A small motor sits in a shallow socket on a toy's gearbox, and something has to keep it there through knocks and drops. Datum: the motor's front face, with its body toward -Z.

- Motor: 17 g, 25 long, 15.1 over its flats (Y); round boss 6.1 x 1.6 in the middle of the rear face.
- Two solder tags stick out past one flat at Z -23; their inner faces are at X ±5.55.
- Socket: 17.6 over its flats, down to Z -10. On each flat is a lug 4 wide and 1.1 proud, catching face at Z -6, ramp ending at Z -8.5.
- Allow for a knock of 50 g, or 8 N.
- Fitted by hand from the rear, and removable. Two per car, 6,000 a year.

A U that snaps over both lugs holds the motor without screws. PP bends often without cracking, and clear PP leaves the motor in view.

The strap is 0.9 mm thick. Each leg has to open by about 1.1 mm to pass its lug, over a free length of 18 mm. That strains it by 3 x 0.9 x 1.1 / (2 x 18²) = 0.5 %, which PP takes easily. The windows are 4.4 mm wide, and the bar beyond each one hooks behind the lug with 0.2 mm of play. A knock of 8 N puts less than 1 MPa in the legs.

The width is 9.6 mm at the open end and a little less at the rear, so the strap passes between the solder tags with nearly 1 mm to spare on each side.

A 6.5 mm hole fits over the motor's rear boss and centres the strap. Its edge is bevelled by 0.5 mm on the motor's side, so it finds the boss by itself. Two slides in the mould form the windows.

The part in CadQuery (millimetres):

```python
"""Motor strap. In the motor's frame."""

import cadquery as cq

BOX_H = 22.5
RUN = 0.2  # play between a window's bar and the lug's catching face
CAN_L = 20
CAP_L = 5
MOTOR_L = CAN_L + CAP_L
MOTOR_BOSS_D = 6.1
SOCKET_FLATS = 17.6
LUG_W = 4
LUG_Z = -6
LUG_L = 2.5
STRAP_W, STRAP_T, STRAP_TIP = 9.6, 0.9, -3
STRAP_HOLE, STRAP_LEAD_IN = MOTOR_BOSS_D + 0.4, 0.5


def strap_block(thickness):
    """The motor as the strap goes round it, grown by that thickness."""
    return (
        cq.Workplane("XY", origin=(0, 0, STRAP_TIP))
        .workplane(invert=True)
        .rect(STRAP_W, SOCKET_FLATS + 0.1 + 2 * thickness)
        .extrude(MOTOR_L + STRAP_TIP + thickness, taper=0.6)
        .faces("<Z")
        .edges("|X")
        .fillet(1 + thickness)
    )


# room to click over the lugs
windows = (
    cq.Workplane("XY", origin=(0, 0, LUG_Z + RUN))
    .rect(LUG_W + 0.4, BOX_H)
    .extrude(-(LUG_L + RUN + 0.4))
)

# finds the motor's rear boss
boss_hole = (
    cq.Workplane("XZ", origin=(0, 0, -MOTOR_L))
    .polyline(
        [
            (0, 0),
            (STRAP_HOLE / 2 + STRAP_LEAD_IN, 0),
            (STRAP_HOLE / 2, -STRAP_LEAD_IN),
            (STRAP_HOLE / 2, -STRAP_T),
            (0, -STRAP_T),
        ]
    )
    .close()
    .revolve(360, (0, 0, 0), (0, 1, 0))
)

strap = strap_block(STRAP_T).cut(strap_block(0)).cut(windows).cut(boss_hole)

result = strap
```
